Needed: 50,000 a year, to close the gear case of a robot's left wheel arm and hold the outer ends of its gear pins.

Datum: motor axis and the case's inner face. x rearward, y up; outward is −z.

- Case rim at z −10.5. Its outline joins circles round (0, 0), (10.3, 3.8), (25.1, 6.4), (42.7, 5.3), (60, −3), with radii 13.9, 10.8, 13.7, 15.9, 17.5 mm.
- Pins, 2 mm, at the middle three points, end at z −14.4. Gears end at −12.3.
- Axle head, 8 mm, at the last point, ends at −12.8.
- Screws, 2.2 × 6.5 mm, at (48.8, −19.6), (−7.7, 14.4), (72.8, 12.2). The first two case bosses carry 3.8 mm spigots, 1 mm high.
- Room ends at z −15.5.
- In a jam the pin nearest the axle pushes sideways with 40 N.
- Grease inside; dust and hair outside.

What matters here is where the three pins end up, so the cover is located by two spigots and its screws only clamp. The first spigot has a round seat of 3.9 mm. The second has a slot 1 mm longer, so the two mouldings' pitches needn't agree exactly. The third screw passes a coarse 2.8 mm hole.

All three pins must enter at once, which is why their bores are 2.15 mm. Bosses of 5 mm come down to 0.1 mm from the gears and keep them in place endways. Behind the lead-in, and without its own 0.35 mm chamfer, the shortest pin has 0.85 mm of engagement, so 40 N presses with 40/(2×0.85) = 24 MPa. Glass-filled nylon takes that, and it shrinks like a case of the same kind.

The bores end at z −14.45, under 0.55 mm of roof. Stock 14 mm pins to ISO 2338 may be 0.5 mm too long, and would then hold the cover up to 0.45 mm off the case's rim, open to hair and dust. So the pins' designer is asked for the same pins at 13.7 ± 0.2 mm, and the bores are drawn for these. They end between z −13.9 and −14.3, which leaves at least 0.15 mm beyond them.

The cover is moulded as a shallow tray, 4.5 mm deep, with a 1.8 mm roof and 1.6 mm walls. Its inside at z −13.2 clears the axle head by 0.4 mm. Ears 2.6 mm thick take the screws, and the outer edge is rounded to 1.5 mm.

The model, in build123d:

```python
"""Left arm cover."""

import math
from functools import cache
from build123d import *

CUT = Mode.SUBTRACT
DRAFT = 0.6  # degrees, on moulded walls deeper than SHALLOW unless they name their own
SHALLOW = 3
LEAD_IN = 0.3


def polar(radius, angle, centre=(0, 0)):
    return centre[0] + radius * math.cos(math.radians(angle)), centre[1] + radius * math.sin(math.radians(angle))


SMALL = dict(d=2.2, head=4.2, high=1.8, pilot=1.75, clear=2.5, coarse=2.8, boss=5, spigot=3.8)
SPIGOT_L, SPIGOT_EAR = 1, 2.6  # how far a spigot stands proud, and the thickness of the ear that it locates
SPIGOT_SLOT = 1  # the second spigot's seat is so much longer toward the first
WHEEL_D = 68
WHEEL_Y = 3
ARM_W = 15
ARM_SPLIT = 10.5
ARM_WALL = 1.7
PIVOT_Y = -57
PIVOT_Z = 37
SLEEVE_R = 14
WHEEL_STAGES = [(0.5, 12, 32), (0.6, 14, 36), (0.8, 12, 32), (0.8, 12, 36)]  # module, pinion, wheel: 55 to 1
SHIFT = 0.3  # of every pinion; its wheel is shifted back as far
WHEEL_LEVELS = (2.1, 6.7, 7.1, 12.3)  # the two planes of gears
ARM_BENDS = (20, 10)  # the train arches over the bottom cover
GEAR_PIN_D, GEAR_PIN_L, GEAR_PIN_Z = 2, 13.7, 0.4
GEAR_PIN_ROOM = 0.35  # beyond the pins' ends, as they may be 0.2 too long
GEAR_PIN_PLAY = 0.15  # in the arm's cover, which goes over all three at once


def centre_distance(module, pinion, wheel):
    return module * (pinion + wheel) / 2


def direction(start, end):
    return math.degrees(math.atan2(end[1] - start[1], end[0] - start[0]))


def wheel_train():
    """The five shafts in a wheel arm, from the motor to the axle."""
    steps = [centre_distance(*stage) for stage in WHEEL_STAGES]
    first = polar(steps[0], ARM_BENDS[0])
    second = polar(steps[1], ARM_BENDS[1], first)
    axle = (WHEEL_Y - PIVOT_Y, WHEEL_D / 2 - PIVOT_Z)
    span = math.dist(second, axle)
    rise = math.degrees(math.acos((steps[2] ** 2 + span**2 - steps[3] ** 2) / (2 * steps[2] * span)))
    return [(0, 0), first, second, polar(steps[2], direction(second, axle) + rise, second), axle]


WHEEL_SHAFTS = wheel_train()
ARM_RADII = [SLEEVE_R, *(module * (wheel / 2 + 1 - SHIFT) + 0.9 + ARM_WALL for module, _, wheel in WHEEL_STAGES)]
ARM_SCREWS = [polar(ARM_RADII[shaft] + out, angle, WHEEL_SHAFTS[shaft]) for shaft, angle, out in ((4, -124, 2.4), (0, 118, 2.3), (4, 50, 2.3))]


def shape(corners, radius=0, inset=0, side=1):
    """A polygon with round corners, drawn in by inset; side -1 gives its mirror image."""
    corners = [(side * x, y) for x, y in corners]
    if sum(a[0] * b[1] - b[0] * a[1] for a, b in zip(corners, corners[1:] + corners[:1])) < 0:
        corners.reverse()
    with BuildSketch(mode=Mode.PRIVATE) as outline:
        Polygon(*corners, align=None)
        if inset:
            offset(amount=-inset, kind=Kind.INTERSECTION)
        if radius:
            fillet(outline.vertices(), radius)
    return outline.sketch


def discs(places, d):
    with BuildSketch(mode=Mode.PRIVATE) as outline:
        with Locations(*places):
            Circle(d / 2)
    return outline.sketch


def disc(d, place=(0, 0)):
    return discs([place], d)


def pill(place, wide, high):
    with BuildSketch(mode=Mode.PRIVATE) as outline:
        with Locations(place):
            SlotOverall(wide, high)
    return outline.sketch


def chain(centres, radii):
    """Circles joined by their common tangents, as a gear case wraps its gears."""
    with BuildSketch(mode=Mode.PRIVATE) as outline:
        for centre, radius in zip(centres, radii):
            add(disc(2 * radius, centre))
        for a, b, ra, rb in zip(centres, centres[1:], radii, radii[1:]):
            line, spread = direction(a, b), math.degrees(math.acos((ra - rb) / math.dist(a, b)))
            add(shape([polar(ra, line - spread, a), polar(rb, line - spread, b), polar(rb, line + spread, b), polar(ra, line + spread, a)]))
    return outline.sketch


def tapered(outline, z0, z1, angle=DRAFT):
    """An outline extruded from z0 to z1, narrowing on its way by the draft."""
    solids = []
    for face in (face for each in (outline if isinstance(outline, list) else [outline]) for face in each.faces()):
        solid = Solid.extrude(face.moved(Pos(0, 0, z0)), (0, 0, z1 - z0))
        if angle and abs(z1 - z0) > SHALLOW + 0.01:
            walls = [wall for wall in solid.faces() if abs(wall.normal_at().Z) < 0.5]
            solid = solid.draft(walls, Plane((0, 0, z0), z_dir=(0, 0, z1 - z0)), angle)
        solids.append(solid)
    return solids


def drafted(outline, z0, z1, mode=Mode.ADD, angle=DRAFT):
    add(tapered(outline, z0, z1, angle), mode=mode)


def straight(outline, z0, z1, mode=Mode.ADD):
    add(tapered(outline, z0, z1, 0), mode=mode)


def revolved(profile, place=(0, 0)):
    """A profile of (radius, z) turned about an upright axis."""
    return Pos(*place) * Solid.revolve(Plane.XZ * shape(profile).face(), 360, Axis.Z)


def spigot_seats(places, screw, face, back):
    """A round seat for the first spigot and a slot for the second, so that their pitches needn't agree; further screws pass coarse holes."""
    first, second, *others = places
    floor, lead, seat = face + math.copysign(SPIGOT_L, back - face), math.copysign(LEAD_IN, back - face), screw["spigot"] + 0.1

    def slot(d):
        return Pos(*second) * Rot(0, 0, direction(first, second)) * pill((0, 0), d + SPIGOT_SLOT, d)

    straight([disc(screw["clear"], first), slot(screw["clear"]), *(disc(screw["coarse"], place) for place in others)], face, back, CUT)
    bores([first], seat, face, floor)
    straight(slot(seat), face, floor, CUT)
    add(Solid.extrude_taper(slot(seat + 2 * LEAD_IN).face().moved(Pos(0, 0, face)), (0, 0, lead), 45), mode=CUT)


def bores(places, d, mouth, floor):
    """Plain holes with a lead-in, for the gear pins and the first spigot."""
    lead = math.copysign(LEAD_IN, floor - mouth)
    add([revolved([(0, mouth), (d / 2 + LEAD_IN, mouth), (d / 2, mouth + lead), (d / 2, floor), (0, floor)], place) for place in places], mode=CUT)


def arm_outline(inset=0):
    return chain(WHEEL_SHAFTS, [radius - inset for radius in ARM_RADII])


@cache
def make_right_arm_cover():
    inside = ARM_W - 1.8
    with BuildPart() as cover:
        drafted(arm_outline(0.1), ARM_SPLIT, ARM_W)
        fillet(cover.edges().group_by(Axis.Z)[-1], 1.5)
        straight(discs(ARM_SCREWS, 5.7), ARM_SPLIT, ARM_SPLIT + SPIGOT_EAR)
        straight(arm_outline(ARM_WALL), ARM_SPLIT, inside, CUT)
        straight(discs(WHEEL_SHAFTS[1:4], 5), inside, WHEEL_LEVELS[3] + 0.1)
        bores(WHEEL_SHAFTS[1:4], GEAR_PIN_D + GEAR_PIN_PLAY, WHEEL_LEVELS[3] + 0.1, GEAR_PIN_Z + GEAR_PIN_L + GEAR_PIN_ROOM)
        spigot_seats(ARM_SCREWS, SMALL, ARM_SPLIT, ARM_SPLIT + SPIGOT_EAR)
    return cover.part


part = make_right_arm_cover()
plane = Plane.XY

with BuildPart() as image:
    add(part.mirror(plane))

result = image.part
```
